Two 3 V lamps shine out of a toy robot's face through one red window, which should glow around each lamp and not show just two bright points. Measured from the midpoint between the lamps, which stand 17.4 mm to each side, the recess in the white ABS frame has its corners at (±7, −4.5), (±10.8, −8.6), (±31.3, −8.3) and (±32.7, +8.9) mm; its floor is a ledge 1 mm wide, curved to a 50.5 mm radius about a vertical axis, and the frame's face has a 52 mm radius about the same axis. The toy is dropped from 850 mm and handled by children indoors, and 100,000 windows are needed a year.

The window must be clear, red and easy to bond to ABS, so I mould it in tinted polystyrene and cement it on the ledge. Polystyrene is brittle. The piece is therefore 1.3 mm thick in a 1.5 mm recess, and its face lies 0.2 mm behind the frame, which takes the knocks of a flat floor. A table's edge or another toy can still strike the window, so samples must be struck there before release; if one cracks, the same mould takes transparent ABS, which is tougher and bonds as well. The ledge supports it all round. Its outline follows the recess with 0.1 mm of play on each side.

To spread the light, the inner face carries a grid of V-shaped grooves 0.4 mm wide and 0.15 mm deep, 1.4 mm apart. The grid fills a ring from 10.4 to 20.8 mm across around each lamp and stops short of the cemented edge. The middle stays clear, so each lamp still reads as an eye. Even under the grooves 1.15 mm of wall is left. The outer face stays smooth.

Grooves with flat floors would hardly spread the light: the floors lie parallel to the outer face and let it straight through, and only the walls, 0.15 mm high, turn any of it. The flanks of the V stand at 37° to the face and turn the light by about 24° over nearly half of the grid.

The part in FreeCAD (millimetres):

```python
"""Visor. z is up, and the midpoint between the lamps is at x = 0, z = 236.2. It faces -y; the axis of its curve stands at x = 0, y = 8.5."""

import math
import FreeCAD as App
import Part
from FreeCAD import Vector

THIN = 1.5
VISOR_R, VISOR_Y = 52.0, -43.5
VISOR = [(7, 231.7), (10.8, 227.6), (31.3, 227.9), (32.7, 245.1)]
EYE_X = 17.4
EYE_Z = 236.2
LENS_D = (10.4, 20.8)
LENS_PITCH = 1.4


def whole(half):
    """A symmetric outline from its right half."""
    return half + [(-u, v) for u, v in reversed(half)]


def moved_in(outline, inset):
    """The corners (u, v) of a counterclockwise outline, moved in by inset."""
    spots, corners = [Vector(u, v, 0) for u, v in outline], []
    for k, spot in enumerate(spots):
        come = (spot - spots[k - 1]).normalize()
        go = (spots[(k + 1) % len(spots)] - spot).normalize()
        inward = Vector(-come.y - go.y, come.x + go.x, 0).normalize()
        corner = spot + inward * (inset / math.cos(come.getAngle(go) / 2))
        corners.append((corner.x, corner.y))
    return corners


def face(points):
    return Part.Face(Part.makePolygon(points + points[:1]))


def pad_y(outline):
    """Extrudes an outline of (x, z) along y, through the whole visor."""
    return face([Vector(x, -45, z) for x, z in outline]).extrude(Vector(0, 25, 0))


def visor_curve(w=0.0):
    return Part.makeCylinder(VISOR_R - w, 70, Vector(0, VISOR_Y + VISOR_R, 200))


(clear, across), half, deep = LENS_D, LENS_PITCH / 7, 0.15
lines, inner = [k * LENS_PITCH for k in range(-6, 7)], VISOR_R - THIN


def upright(x):
    """The V of an upright groove, square to the curved inner face at x. It starts behind the face, for a clean cut."""
    a, spread = math.asin(x / inner), 2 * half / inner
    section = [(inner - deep, a - spread), (inner + deep, a), (inner - deep, a + spread)]
    points = [Vector(r * math.sin(b), VISOR_Y + VISOR_R - r * math.cos(b), 220) for r, b in section]
    return face(points).extrude(Vector(0, 0, 30))


def level(z):
    """A level groove: the same V, turned about the axis of the curve."""
    section = [(2 * deep - inner, z - 3 * half), (-deep - inner, z), (2 * deep - inner, z + 3 * half)]
    points = [Vector(u, VISOR_Y + VISOR_R, v) for u, v in section]
    return face(points).revolve(Vector(0, VISOR_Y + VISOR_R, 0), Vector(0, 0, 1), 180)


def around(x, d):
    """A circle round the lamp at x, in 24 flats."""
    turns = [math.radians(15 * k + 7.5) for k in range(24)]
    return [(x + d / 2 * math.cos(a), EYE_Z + d / 2 * math.sin(a)) for a in turns]


visor = pad_y(moved_in(whole(VISOR), 0.1))
visor = visor.common(visor_curve(0.2)).cut(visor_curve(THIN))

for x in (EYE_X, -EYE_X):
    # a grid of V-shaped grooves in its inner face, round each lamp
    grooves = [upright(x + u) for u in lines]
    grooves += [level(EYE_Z + v) for v in lines[2:-1]]  # one line lower would graze the grid's lower edge
    grid = grooves[0].multiFuse(grooves[1:])
    area = pad_y(around(x, across)).common(pad_y(moved_in(whole(VISOR), 1.2)))
    area = area.cut(pad_y(around(x, clear)))
    visor = visor.cut(grid.common(area))

result = visor.removeSplitter()
Part.show(result)
```
